This part closes the sawn end of a steel cable tray, 200 mm wide and 60 mm high outside. Heights are from the underside of the tray, lengths from its sawn end.

- Fixing: one M6 bolt and flange nut (14.2 mm flange) through each side wall. The wall holes are 25 mm apart at height 27 mm, and the first may lie at any distance from the end.
- Clip slot on each side: 23 x 2.5 mm, at length 16.5 mm and height 35 mm.
- Two M6 screws pass through the end face, 176 mm apart at height 30 mm.
- Packed envelope: 360 x 70 x 10 mm. No hand operation on site may need over 100 N.
- A 25 N knock in the carton must leave no bend; nor may 150 N outwards at mid-span when fitted.
- The joint to the tray must conduct to earth.
- Cables must not touch burrs.
- Indoors, class C2, 20 years.
- 20,000 a year.

The 10 mm packing depth rules out a finished U, so this is a straight channel whose two 61 mm tabs are folded on site. I stamp it from 1.2 mm galvanised DX51D. Bare zinc resists corrosion and carries the earth path.

Flanges 8.5 mm deep stiffen the panel and reach under the tray's floor and over its rim, with 61.2 mm between them. At each fold, V-notches interrupt the flanges and seven 4 mm holes leave about 30 mm of web. At 280 MPa yield that bends at 3.0 N m, or 55 N from a thumb 55 mm out. A 25 N knock at the tab's end gives 1.5 N m, below the 2.0 N m where yielding starts.

The fold lines are 201 mm apart, to clear the tray. The 40 mm bolt slots give an M6 bolt 34 mm of travel, so one wall hole always lines up. The strip's deburred edges become the flange edges, and the 7 mm panel holes are coined on the cable side.

The part in FreeCAD (millimetres):

```python
"""End plate. The origin is the middle of the web's inside face; the flanges point to -y."""

import math

import FreeCAD as App
import Part
from FreeCAD import Vector

LENGTH = 323
HEIGHT = 63.6
DEPTH = 8.5
THICKNESS = 1.2
BEND_R = 1.5  # the bends run along the strip's grain
PUNCH_R = THICKNESS / 2  # in the notch roots and the bolt slots' corners
FOLD_SPAN = 201
FOLD_HOLE_D = 4
FOLD_HOLE_PITCH = 8
FOLD_HOLE_COUNT = 7
FOLD_X = FOLD_SPAN / 2
BOLT_SLOT_LENGTH = 40
BOLT_SLOT_WIDTH = 8
BOLT_SLOT_END_R = 5
BOLT_SLOT_AT = Vector(FOLD_X + 30, 0, -3)
CLIP_SLOT_LENGTH = 23
CLIP_SLOT_WIDTH = 2.5
CLIP_SLOT_AT = Vector(FOLD_X + 16.5, 0, 5)
PANEL_HOLE_D = 7
PANEL_HOLE_SPAN = 176
PANEL_HOLE_RIM_D = PANEL_HOLE_D + 0.4  # coined on the cable side, so that the burr lies below the face
PANEL_HOLE_RIM_CONE = 90
K_FACTOR = 0.43
BEND_ALLOWANCE = math.pi / 2 * (BEND_R + K_FACTOR * THICKNESS)
OUTER_R = BEND_R + THICKNESS
WEB_FLAT = HEIGHT - 2 * OUTER_R
FLANGE_FLAT = DEPTH - OUTER_R
FLANGE_REACH = DEPTH - THICKNESS
CORNER_CUT = FLANGE_FLAT  # at 45 degrees on the flanges' outer ends, up to the bend
NOTCH_DEPTH = BEND_ALLOWANCE + FLANGE_FLAT  # a 90 degree V in the blank, down to the web

ORIGIN = Vector(0, 0, 0)
X_DIR = Vector(1, 0, 0)
Y_DIR = Vector(0, 1, 0)
Z_DIR = Vector(0, 0, 1)


def web_slot(length, width, end_r):
    """A slot through the web, with an arc at each end."""
    z = width / 2
    x = length / 2 - end_r + math.sqrt(end_r**2 - z**2)
    outline = Part.Wire([
        Part.Arc(Vector(x, 0, -z), Vector(length / 2, 0, 0), Vector(x, 0, z)).toShape(),
        Part.LineSegment(Vector(x, 0, z), Vector(-x, 0, z)).toShape(),
        Part.Arc(Vector(-x, 0, z), Vector(-length / 2, 0, 0), Vector(-x, 0, -z)).toShape(),
        Part.LineSegment(Vector(-x, 0, -z), Vector(x, 0, -z)).toShape(),
    ])
    return Part.Face(outline).extrude(Y_DIR * THICKNESS)


def bolt_slot():
    """A slot whose ends are shallow arcs."""
    slot = web_slot(BOLT_SLOT_LENGTH, BOLT_SLOT_WIDTH, BOLT_SLOT_END_R)
    corners = [e for e in slot.Edges if abs(e.Length - THICKNESS) < 1e-6]
    return slot.makeFillet(PUNCH_R, corners)


def mitre_notch():
    """The blank's V as it lies in the bent top flange, about the bend's axis."""
    tips = []
    for reach in (BEND_R / 2, OUTER_R + BEND_R / 2):
        half_angle = math.atan2(BEND_ALLOWANCE, 2 * reach)
        root_y = reach - PUNCH_R / math.sin(half_angle)  # centre of the root's arc
        x = PUNCH_R * math.cos(half_angle)
        y = root_y + PUNCH_R * math.sin(half_angle)
        sides = Part.makePolygon([
            Vector(-x, y, reach),
            Vector(-BEND_ALLOWANCE, -reach, reach),
            Vector(BEND_ALLOWANCE, -reach, reach),
            Vector(x, y, reach),
        ])
        root = Part.Arc(Vector(x, y, reach), Vector(0, root_y + PUNCH_R, reach), Vector(-x, y, reach))
        tips.append(Part.Wire([sides, root.toShape()]))
    in_bend = Part.makeLoft(tips, True, True)
    in_bend.rotate(ORIGIN, X_DIR, -45)

    in_flange = Part.Face(Part.makePolygon([
        Vector(-NOTCH_DEPTH, -FLANGE_FLAT, 0),
        Vector(NOTCH_DEPTH, -FLANGE_FLAT, 0),
        Vector(BEND_ALLOWANCE, 0, 0),
        Vector(-BEND_ALLOWANCE, 0, 0),
        Vector(-NOTCH_DEPTH, -FLANGE_FLAT, 0),
    ])).extrude(Z_DIR * OUTER_R)
    return in_bend.fuse(in_flange)


# Upper right quarter of the channel
bend_axis = Vector(0, -BEND_R, WEB_FLAT / 2)
mid_bend = Vector(0, math.sqrt(0.5), math.sqrt(0.5))
outer_bend = Part.Arc(
    bend_axis + Y_DIR * OUTER_R, bend_axis + mid_bend * OUTER_R, bend_axis + Z_DIR * OUTER_R
)
flange = Part.makePolygon([
    bend_axis + Z_DIR * OUTER_R,
    Vector(0, -FLANGE_REACH, HEIGHT / 2),
    Vector(0, -FLANGE_REACH, HEIGHT / 2 - THICKNESS),
    bend_axis + Z_DIR * BEND_R,
])
inner_bend = Part.Arc(
    bend_axis + Z_DIR * BEND_R, bend_axis + mid_bend * BEND_R, bend_axis + Y_DIR * BEND_R
)
web = Part.makePolygon([
    bend_axis + Y_DIR * BEND_R,
    ORIGIN,
    Vector(0, THICKNESS, 0),
    bend_axis + Y_DIR * OUTER_R,
])
section = Part.Wire([outer_bend.toShape(), flange, inner_bend.toShape(), web])
plate = Part.Face(section).extrude(X_DIR * (LENGTH / 2))

# Corner cut and mitre, in both flanges
corner = Part.Face(Part.makePolygon([
    Vector(LENGTH / 2 + CORNER_CUT, -FLANGE_REACH, 0),
    Vector(LENGTH / 2, -FLANGE_REACH + CORNER_CUT, 0),
    Vector(LENGTH / 2 - CORNER_CUT, -FLANGE_REACH, 0),
    Vector(LENGTH / 2, -FLANGE_REACH - CORNER_CUT, 0),
    Vector(LENGTH / 2 + CORNER_CUT, -FLANGE_REACH, 0),
])).extrude(Z_DIR * HEIGHT)
plate = plate.cut(corner)
plate = plate.cut(mitre_notch().translated(bend_axis + X_DIR * FOLD_X))
plate = plate.fuse(plate.mirror(ORIGIN, Z_DIR)).removeSplitter()

# Openings in the web
openings = []
for i in range(FOLD_HOLE_COUNT):
    z = (i - (FOLD_HOLE_COUNT - 1) / 2) * FOLD_HOLE_PITCH
    openings.append(Part.makeCylinder(FOLD_HOLE_D / 2, THICKNESS, Vector(FOLD_X, 0, z), Y_DIR))
openings.append(bolt_slot().translated(BOLT_SLOT_AT))
openings.append(web_slot(CLIP_SLOT_LENGTH, CLIP_SLOT_WIDTH, CLIP_SLOT_WIDTH / 2).translated(CLIP_SLOT_AT))
plate = plate.cut(openings)

panel_hole_at = Vector(PANEL_HOLE_SPAN / 2, 0, 0)
rim_cone_height = PANEL_HOLE_RIM_D / 2 / math.tan(math.radians(PANEL_HOLE_RIM_CONE / 2))
plate = plate.cut(Part.makeCylinder(PANEL_HOLE_D / 2, THICKNESS, panel_hole_at, Y_DIR))
plate = plate.cut(Part.makeCone(PANEL_HOLE_RIM_D / 2, 0, rim_cone_height, panel_hole_at, Y_DIR))
plate = plate.fuse(plate.mirror(ORIGIN, X_DIR)).removeSplitter()

result = plate
Part.show(result)
```
